An airspeed probe has to stand straight into the wind beside the nose of a small drone. This part holds it and closes the hole through which it enters the belly.

Take the probe's tip as datum, with its axis pointing aft. The probe is a tube, 5.5 mm across and 210 long. Two nipples, 3.2 mm apart, stick out 6 mm behind it and take hoses of 3 mm outside diameter, which must go on from above. The belly skin is 0.9 mm thick and crosses the axis about 196 mm aft, at roughly 13°. Its opening is a lengthwise slot with round ends, 72.4 × 12.4 mm, centred there. Around the probe and its holder the outside must stay flush, and rain must stay out.

Loads are light: air, vibration and handling. We need 120 a year.

A tube that crosses a curved skin at a shallow angle needs a shape no sheet gives, so I print it in PA12 with the sleeve upright, which keeps the bore round.

A 72 × 12 mm plug fills the skin's slot flush, with 0.2 mm all round. Behind it a flange reaches 4 mm further, except round the front end, where the body's leading edge cuts it short. It is 1.5 mm thick and gives the glue a land that also seals the slot, but for one corner. At the slot's front, on the side away from the nose, the leading edge passes only about 1 mm from the slot, and some 5 mm of the rim has no land behind it. Left open, the 0.2 mm gap would let rain in there. So when the mount is glued in, I have that gap filled from inside with thickened epoxy, over at least 8 mm of the rim. Tape across the outside keeps the filling flush. Inside, it is wiped level with the flange's upper edge, so that the strip that joins the skins behind the leading edge still fits over it.

The sleeve is 11 mm across, and about its front half stands out below the belly with the probe. Its bore is 5.8 mm and holds the last 45 mm of the probe. With 0.3 mm of play over that length, the probe can lean by only 0.4° before the glue sets.

The sleeve runs on 13 mm behind the probe as a trough, open at the top and 7.8 mm wide. The two hoses side by side take 6.2 mm, so they can be pushed on and are supported from below.

The model, in CadQuery:

```python
"""Probe mount. It closes the belly's slot from inside, and carries the probe in a sleeve, which is open behind it for the two hoses.

The result's origin is the probe's tip; its z runs aft, and its y points down.
"""

import math
import cadquery as cq

SECTIONS = [
    (0, -11, 95, 858, 91, 124, -3, 0.68, 11, 195, 0),
    (20, -1, 95, 848, 91, 121, -3, 0.68, 11, 135, 0),
    (40, 31, 95, 821, 91, 113, -2, 0.68, 10, 25, 0),
    (60, 79, 95, 790, 91, 103, -1, 0.68, 7, 0, 0),
    (80, 124, 95, 756, 90, 90, 2, 0.68, 2, 0, 0),
    (105, 161, 95, 712, 90, 76, 4, 0.68, 0, 0, 0),
    (140, 190, 97, 671, 90, 63, 7, 0.68, 0, 0, 0),
    (185, 221, 99, 652, 90, 55, 9, 0.68, 0, 0, 0),
    (235, 255, 101, 649, 91, 49, 9, 0.68, 0, 0, 0),
    (280, 286, 103, 657, 93, 45, 8, 0.65, 0, 0, 0),
    (340, 327, 105, 681, 96, 42, 7, 0.58, 0, 0, 0),
    (400, 368, 107, 713, 99.5, 40, 6, 0.52, 0, 0, 0),
    (460, 409, 109, 746, 103, 38.5, 5.5, 0.5, 0, 0, 0),
    (640, 533, 115.5, 845, 113, 34, 5, 0.5, 0, 0, 0),
    (820, 657, 122, 944, 123, 29.5, 4.5, 0.5, 0, 0, 0),
    (880, 698, 124.5, 975, 126.5, 28, 4, 0.5, 0, 0, 0),
    (916, 719, 132.5, 985, 134.5, 26, 3.5, 0.5, 0, 0, 18),
    (948, 737, 152, 987, 153, 22, 3, 0.5, 0, 0, 40),
    (976, 774, 179, 989, 179, 17, 2, 0.5, 0, 0, 52),
    (993, 838, 201, 995, 200, 11, 1, 0.5, 0, 0, 58),
    (999, 893, 211, 1001, 210, 7, 0.5, 0.5, 0, 0, 60),
    (1001, 945, 215, 1003, 214, 3, 0, 0.5, 0, 0, 60),
]  # reflex and wash-out trim the wing with level elevons at 18 m/s
ROOT_X = 185
WINGLET_X = 880
TRAILING_EDGE = 1.7  # two skins thick
BODY_WALL = 0.9
BOND = 0.1  # glue line between a skin and what it covers
FIT = 0.3  # play of a printed seat, on the diameter
NOSE_Z = 95
PROBE_X, PROBE_Z, PROBE_Y, PROBE_D, PROBE_LENGTH = 107, 70, 8, 5.5, 210
PROBE_SLOT, PROBE_FLANGE, PROBE_SLEEVE = (204, 72, 12), 2.5, 11  # the slot's middle, length and width
HOSE_D = 3
ROWS = [(-r[0], *r[1:]) for r in SECTIONS[3:0:-1]] + SECTIONS
STATIONS = [r[0] for r in ROWS if r[0] <= WINGLET_X]
for inner, outer in zip(ROWS[len(STATIONS) - 1:], ROWS[len(STATIONS):]):
    STATIONS.append(STATIONS[-1] + math.hypot(outer[0] - inner[0], outer[2] - inner[2], (outer[1] - inner[1]) / 4))


def faired(station):
    """The section's sizes at a station, on a fair curve through the rows. Up to the winglet, the station is x."""
    def slope(i):
        a, b = max(i - 1, 0), min(i + 1, len(ROWS) - 1)
        if i in (a, b):
            return [(q - p) / (STATIONS[b] - STATIONS[a]) for p, q in zip(ROWS[a], ROWS[b])]
        h, g = STATIONS[i] - STATIONS[a], STATIONS[b] - STATIONS[i]
        return [((q - p) / h * g + (r - q) / g * h) / (h + g) * (p != q != r) for p, q, r in zip(ROWS[a], ROWS[i], ROWS[b])]

    k = min(sum(s <= abs(station) for s in STATIONS) - 1, len(ROWS) - 2)
    step = STATIONS[k + 1] - STATIONS[k]
    t = (abs(station) - STATIONS[k]) / step
    x, *rest = [(1 + 2 * t) * (1 - t) ** 2 * a + t * (1 - t) ** 2 * step * p + t * t * (3 - 2 * t) * b + t * t * (t - 1) * step * q
                for a, b, p, q in zip(ROWS[k], ROWS[k + 1], slope(k), slope(k + 1))]
    return (station if abs(station) <= WINGLET_X else x, *rest)


def half_thickness(t):
    """The NACA four-digit thickness form, for a thickness of 1."""
    return 5 * (0.2969 * t ** 0.5 - 0.126 * t - 0.3516 * t ** 2 + 0.2843 * t ** 3 - 0.1036 * t ** 4)


def aerofoil(row, turn):
    """A point of a section; turn runs from -pi (trailing edge, below) through 0 (leading edge) to pi."""
    x, y0, z0, y1, z1, thickness, camber, reflex, hump, tail, cant = row
    t = (1 - math.cos(turn)) / 2
    half = thickness * half_thickness(t) + TRAILING_EDGE / 2 * t + tail * t ** 20 * (1 - t) ** 0.5
    reflexed = camber * 11.5 * t * (1 - t) * (reflex - t)
    deck = hump * 46 * t ** 2 * (1 - t) ** 4 * (turn > 0)
    up = (z1 - z0) * t + reflexed + deck + math.copysign(half, turn)
    return cq.Vector(x - up * math.sin(math.radians(cant)), y0 + (y1 - y0) * t, z0 + up * math.cos(math.radians(cant)))


def skin_point(x, turn, depth):
    """A point that lies depth under the surface, in the plane of its section."""
    spanwise = aerofoil(faired(x + 0.5), turn) - aerofoil(faired(x - 0.5), turn)
    normal = spanwise.cross(aerofoil(faired(x), turn + 0.002) - aerofoil(faired(x), turn - 0.002)).normalized()
    cant = math.radians(faired(x)[-1])
    outboard = cq.Vector(math.cos(cant), 0, math.sin(cant))
    lean = normal.dot(outboard)
    return aerofoil(faired(x), turn) - (normal - outboard * lean) * (depth / (1 - lean ** 2))


def closed_section(points):
    curve = cq.Edge.makeSpline(points, parameters=list(range(len(points))))
    return cq.Wire.assembleEdges([curve, cq.Edge.makeLine(points[-1], points[0])])


def outer_section(row):
    return closed_section([aerofoil(row, math.pi * k / 18) for k in range(-18, 19)])


def room_end(x, depth, height, inside, outside):
    """The turn, between two others, at which the room inside a wall of that depth has that height."""
    for _ in range(14):
        turn = (inside + outside) / 2
        inside, outside = (turn, outside) if skin_point(x, turn, depth).z - skin_point(x, -turn, depth).z > height else (inside, turn)
    return turn


def inner_points(x, depth, height):
    """The room inside a wall of that depth, from the trailing edge below to the one above. It ends where it has that height."""
    last = room_end(x, depth, height, 2, math.pi - 0.12)
    return [skin_point(x, last * k / 18, depth) for k in range(-18, 19)]


BODY_STATIONS = sorted({i * x for i in (1, -1) for x in (0, 6, 13, 20, 27, 35, 43, 51, 60, 70, 80, 92, 105, 117, 129, 140, 153, 165, 175, 182, ROOT_X)})


def body_skin(depth=0):
    sections = [closed_section(inner_points(x, depth, 1)) if depth else outer_section(faired(x)) for x in BODY_STATIONS]
    return cq.Workplane(obj=cq.Solid.makeLoft(sections))


PROBE = cq.Plane(origin=(PROBE_X, PROBE_Y, PROBE_Z), xDir=(1, 0, 0), normal=(0, 1, 0))


def own_axes(body, plane):
    """A piece that is cut from the airframe, about its own axes."""
    return cq.Workplane(obj=body.val().moved(cq.Location(plane).inverse))


def probe_slot(grow, bottom, top):
    """The upright room over the lengthwise slot in the plan."""
    y, length, width = PROBE_SLOT
    return (
        cq.Workplane("XY", origin=(PROBE_X, y, bottom))
        .slot2D(length + 2 * grow, width + 2 * grow, 90)
        .extrude(top - bottom)
    )


# this leaves no land at the slot's front outboard corner, where thickened epoxy fills the gap
flange = probe_slot(4, 40, NOSE_Z - 4).intersect(body_skin(BODY_WALL + BOND))
plug = (
    probe_slot(0, 40, NOSE_Z - 5)
    .intersect(body_skin())
    .union(flange)
    .cut(body_skin(PROBE_FLANGE))
)

start = PROBE_LENGTH - 45
sleeve = cq.Workplane("XY", origin=(0, 0, start)).circle(PROBE_SLEEVE / 2).extrude(58)

# A hole for the probe, with its lead-in.
radius, lead = (PROBE_D + FIT) / 2, 0.3
bore = (
    cq.Workplane("XZ")
    .polyline([(0, start), (radius + lead, start), (radius, start + lead), (radius, PROBE_LENGTH), (0, PROBE_LENGTH)])
    .close()
    .revolve(360, (0, 0, 0), (0, 1, 0))
)
hose_room = (
    cq.Workplane("XY", origin=(0, -10, PROBE_LENGTH - 0.5))
    .box(2 * 3.9, 10 + HOSE_D / 2 + 0.2, 14.5, centered=(True, False, False))
)

result = own_axes(plug, PROBE).union(sleeve).cut(bore).cut(hose_room)
```
